- Carries the air, oil and gas units on a laser cutter's thin steel rear wall, for good.
- Datum: a point 960 above the floor; u right, v up. Room: u ±240.
- Wall openings to serve: cable entry 234 x 40 at (85, 190); four M16 x 1.5 bulkhead fittings at u -145, v 205, 260, 315, 370; a 22 mm gas outlet at (7, 575).
- Units, width x height, each with two M5 screws on its upright centreline: air 154 x 247, screws 263 apart; oil pump 215 x 250, 266; valves 220 x 90, 106; gas manifold 260 x 150, 166.
- The manifold's outlet lies 97 right of and 45 below its centre.
- Oxygen fittings: at least 400 above the oil pump and the air unit.
- Units and oil weigh 12 kg.
- 100 a year.

The wall is too thin for threads, so the plate supplies them. In 8 mm steel an M16 x 1.5 fitting gets five turns, and an M5 x 10 screw through a 4 mm foot still gets 6 mm. S235 is laser-cut, tapped and welded on.

The gas outlet fixes the manifold's centre at (-90, 620), so its lower edge is at v 545. Oil pump and air unit go side by side with their centres at v -50. The pump's outlet ends at v 89, about 450 below the oxygen. The valves sit between, at (50, 370), right of the bulkhead fittings.

The main field is 450 wide, from v -440 to 440. Only the manifold needs the height above it, so a wing 280 wide and 290 high carries it, which saves the rest of that strip.

The gas outlet passes a 26 mm hole, and the cable entry snaps into its own cut-out.

CAD program (build123d, mm):

```python
"""Service plate."""

from build123d import *

CABIN_REAR = -7860
SKIN = 2
CABINET_Z = (1490, 2420)
CABINET_BACK = -7530
PX = (1, 0, 0)
NX = (-1, 0, 0)
PY = (0, 1, 0)
NY = (0, -1, 0)
UP = (0, 0, 1)
SIDES = (-1, 1)  # near, far
CUT = Mode.SUBTRACT


def about(middle, size):
    return middle - size / 2, middle + size / 2


def mid(span):
    return (span[0] + span[1]) / 2


def row(count, pitch, middle=0):
    return [middle + pitch * (k - (count - 1) / 2) for k in range(count)]


def aim(point, way, x_way=None):
    """A place whose z points along way."""
    return Location(Plane(point, x_dir=x_way or (PY if way[0] else PX), z_dir=way))


def across(axis, at):
    return {"X": Plane.YZ.offset(at), "Y": Plane.XZ.offset(-at), "Z": Plane.XY.offset(at)}[axis]


def push(sketch, axis, span, mode):
    extrude(sketch, amount=max(span) - min(span), dir={"X": PX, "Y": PY, "Z": UP}[axis], mode=mode)


def rounds(axis, span, diameter, places=((0, 0),), mode=Mode.ADD):
    with BuildSketch(across(axis, min(span)), mode=Mode.PRIVATE) as section:
        with Locations(*places):
            Circle(diameter / 2)
    push(section.sketch, axis, span, mode)


def holes(axis, span, diameter, places=((0, 0),)):
    rounds(axis, span, diameter, places, CUT)


def pads(axis, span, size, radius=0, places=((0, 0),), mode=Mode.ADD):
    with BuildSketch(across(axis, min(span)), mode=Mode.PRIVATE) as section:
        with Locations(*places):
            RectangleRounded(*size, radius) if radius else Rectangle(*size)
    push(section.sketch, axis, span, mode)


def openings(axis, span, size, radius=0, places=((0, 0),)):
    pads(axis, span, size, radius, places, CUT)


def prism(axis, span, outline, mode=Mode.ADD):
    """An outline of corners (u, v) or (u, v, radius), extruded."""
    with BuildSketch(across(axis, min(span)), mode=Mode.PRIVATE) as section:
        Polygon(*[corner[:2] for corner in outline], align=None)
        for u, v, radius in (corner for corner in outline if len(corner) == 3):
            fillet(section.vertices().sort_by_distance((u, v, 0))[0], radius)
    push(section.sketch, axis, span, mode)


CONSOLE_BOX_X = 615
HATCH_AT = (1360, 660)
CABINET_DOOR_Y = 540
SERVICE_Y, SERVICE_Z, SERVICE_T = (1520, 1970), (520, 1400), 8
GAS_VALVE_AT, GAS_OUTLET, GAS_WING = (-90, 620), (97, -45, -24), (280, 290)  # the oxygen lies on the plate's upper wing, 450 over the oil pump and the air filter
GAS_PASSAGE = (GAS_VALVE_AT[0] + GAS_OUTLET[0], GAS_VALVE_AT[1] + GAS_OUTLET[1])
SERVICE_ENTRY, SERVICE_ENTRY_AT, BULKHEADS, BULKHEAD_THREAD = (234, 40), (85, 190), [(-145, v) for v in row(3, 55, 315) + [205]], 16


def from_behind(y, z, x):
    return aim((x, y, z), NX, NY)


PLATE_T = 3
PLATE_BAR = (1860, 30, 20)
CABINET_FACE = from_behind(0, mid(CABINET_Z), CABINET_BACK - SKIN - PLATE_BAR[2] - PLATE_T)
CONTROL_PLATE, POWER_PLATE = (CABINET_FACE * Pos(-side * CABINET_DOOR_Y, 0, 0) for side in SIDES)
SERVICE_PLATE = from_behind(mid(SERVICE_Y), mid(SERVICE_Z), CABIN_REAR - SERVICE_T)
COMPUTER_PLATE = aim((CONSOLE_BOX_X + SKIN + SERVICE_T, *HATCH_AT), PX)
UNIT_FOOT = 16
DRIVE_ROW = -150
UNITS = {"Long drive": ((110, 260, 200), POWER_PLATE, [(-325, DRIVE_ROW), (-200, DRIVE_ROW)]),
         "Cross drive": ((80, 180, 180), POWER_PLATE, [(-75, DRIVE_ROW)]),
         "Lift drive": ((70, 168, 180), POWER_PLATE, [(25, DRIVE_ROW)]),
         "Tilt drive": ((40, 168, 170), POWER_PLATE, [(100, DRIVE_ROW), (175, DRIVE_ROW)]),
         "Changer drive": ((140, 184, 158), POWER_PLATE, [(300, DRIVE_ROW)]),
         "Computer": ((260, 180, 90), COMPUTER_PLATE, [(0, 0)]),
         "Air unit": ((154, 247, 108), SERVICE_PLATE, [(-143, -50)]),
         "Lubricator": ((215, 250, 125), SERVICE_PLATE, [(112, -50)]),
         "Valve island": ((220, 90, 70), SERVICE_PLATE, [(50, 370)]),
         "Gas valve": ((260, 150, 90), SERVICE_PLATE, [GAS_VALVE_AT])}


def unit_screws(name):
    return [(0, y) for y in about(0, UNITS[name][0][1] + UNIT_FOOT)]


def unit_holes(plate):
    return [(x + dx, y + dy) for name, (_, host, places) in UNITS.items() if host is plate for x, y in places for dx, dy in unit_screws(name)]


with BuildPart() as plate:
    u, v = (SERVICE_Y[1] - SERVICE_Y[0]) / 2, (SERVICE_Z[1] - SERVICE_Z[0]) / 2
    prism("Z", (-SERVICE_T, 0), [(*corner, 8) for corner in ((-u, -v), (u, -v), (u, v), (GAS_WING[0] - u, v), (GAS_WING[0] - u, v + GAS_WING[1]), (-u, v + GAS_WING[1]))])
    holes("Z", (-SERVICE_T, 0), 26, [GAS_PASSAGE])
    holes("Z", (-SERVICE_T, 0), 5, unit_holes(SERVICE_PLATE))
    holes("Z", (-SERVICE_T, 0), BULKHEAD_THREAD, BULKHEADS)  # M16 x 1.5
    openings("Z", (-SERVICE_T, 0), SERVICE_ENTRY, 5, [SERVICE_ENTRY_AT])

result = plate.part
```
